Grip is what steers this floor robot: its two driven wheels must hold a hard floor until the body is blocked, then scrub round. Each wheel needs a tyre, 400,000 a year in all.

- Rim: 13.4 mm across and 3.7 mm wide, with six lugs evenly spaced round its middle. Each is 2.4 mm long round the rim, 1.4 mm wide and 0.5 mm high.
- Axle height above the floor: 8.5 mm.
- The wheels stand 12.5 mm either side of a swivel axis, inside a round well of 17.7 mm radius.
- Load: 1.7 N per wheel, with a friction of at least 0.6 on tile and laminate. The pull at the tread reaches 1.7 N.
- It must not creep round the rim or walk off sideways, and must leave no marks.

The axle height sets the outside at 17 mm. I keep the tyre as wide as the rim; its outer corner then passes the well by about 1 mm.

A soft TPE gives the grip and can be injection moulded in many cavities. It is also elastic enough to strip off the core that forms its inside. The bore is 13.2 mm, a stretch of 1.5% on the rim. That alone would not stop it creeping while it scrubs, so six pockets take the rim's lugs and lock it both round and sideways. Over a lug about 1 mm of rubber remains under the grooves.

Forty-eight shallow grooves, 0.25 mm deep, run straight across the tread. They give dust somewhere to go and still leave most of the surface on the floor. The section is symmetrical, so the tyre fits either way round.

The model, in FreeCAD:

```python
"""Drive tyre."""

import FreeCAD as App
import Part
from FreeCAD import Vector

TYRE_D = 17
TYRE_W = 3.7
TREADS = 48
RIM_D, LUGS, LUG_H, LUG_L, LUG_W = 13.4, 6, 0.5, 2.4, 1.4

O = Vector(0, 0, 0)
Z = Vector(0, 0, 1)


def lugs():
    """The lugs on a drive wheel's rim, which key its tyre against slipping and walking off"""
    lug = Part.makeBox(2 * LUG_H, LUG_L, LUG_W,
                       Vector(RIM_D / 2 - LUG_H, -LUG_L / 2, -LUG_W / 2))
    return [lug.rotated(O, Z, i * 360 / LUGS) for i in range(LUGS)]


base = Vector(0, 0, -TYRE_W / 2)
tyre = Part.makeCylinder(TYRE_D / 2, TYRE_W, base)
tyre = tyre.cut(Part.makeCylinder(RIM_D / 2 - 0.1, TYRE_W, base))
# Turn the seams into a tread groove, clear of the lugs
tyre = tyre.rotated(O, Z, 3.5 * 360 / TREADS)

groove = Part.makeCylinder(0.25, TYRE_W + 2, Vector(TYRE_D / 2, 0, -TYRE_W / 2 - 1))
tyre = tyre.cut([groove.rotated(O, Z, (i + 0.5) * 360 / TREADS) for i in range(TREADS)])
tyre = tyre.cut(lugs())

result = tyre
Part.show(result)
```
